Leads leave a circuit board's cover through its roof, and this seal keeps hose water out where they do; a garden robot has two such covers, which makes 6,000 seals a year. Measured from the roof's centre, the roof is 110 x 82 mm with a window of 84 x 68 mm, and screw collars 5 mm wide and 1.3 mm high stand at (±48, ±16). A flat metal lid is screwed down onto the collars; up to nine leads of 4 mm pass at x ±10 and ±30, y ±27, and at (37.5, -27), and the seal is threaded on them before their plugs are fitted. One of the two covers has only seven leads; 4 mm blanking plugs fill the seal's other two holes there.

One sheet has to seal both the roof and nine leads, without a gland for each. Soft closed-cell foam does it, cut on a steel-rule die that makes the outline and all holes in one stroke.

The sheet is 2 mm thick. The lid comes to rest on the 1.3 mm collars, so the foam is always squeezed by about a third, however hard the screws are driven. Outside the window it covers 106 × 78 − 84 × 68 = 2,556 mm². At roughly 50 kPa that takes 128 N, or 32 N a screw, which a plastic boss holds.

The lead holes are 3.2 mm, so they stretch by a quarter over the 4 mm leads and grip them. The closest two still have 4.3 mm of foam between them. Four 5 mm holes fit over the collars and locate the sheet, and its edge stays 2 mm inside the roof's.

The model, in CadQuery:

```python
"""Lead seal. A sheet of closed-cell foam on the cover's roof. It and the lid are put on the harness before the plugs' housings."""

import cadquery as cq


def pairs(places):
    """Each (x, y) with its twin on the other side."""
    return [(x, s * y) for x, y in places for s in (1, -1)]


BOARD_PLUGS = [(x, y) for y in (27, -27) for x in (-30, -10, 10, 30)]
LEAD_SEAL, LEAD_SEAL_R, LEAD_SEAL_T, LEAD_HOLE = (106, 78), 4, 2, 3.2  # its holes stretch over the 4 mm leads
LEAD_HOLES = [*BOARD_PLUGS, (37.5, -27)]  # the input plug has two leads
LID_SCREWS = pairs([(48, 16), (-48, 16)])
LID_COLLAR = 5

seal = (
    cq.Workplane("XY")
    .rect(*LEAD_SEAL)
    .extrude(LEAD_SEAL_T)
    .edges("|Z")
    .fillet(LEAD_SEAL_R)
)
holes = (
    cq.Workplane("XY")
    .pushPoints(LEAD_HOLES)
    .circle(LEAD_HOLE / 2)
    .pushPoints(LID_SCREWS)
    .circle(LID_COLLAR / 2)
    .extrude(LEAD_SEAL_T)
)

result = seal.cut(holes)
```
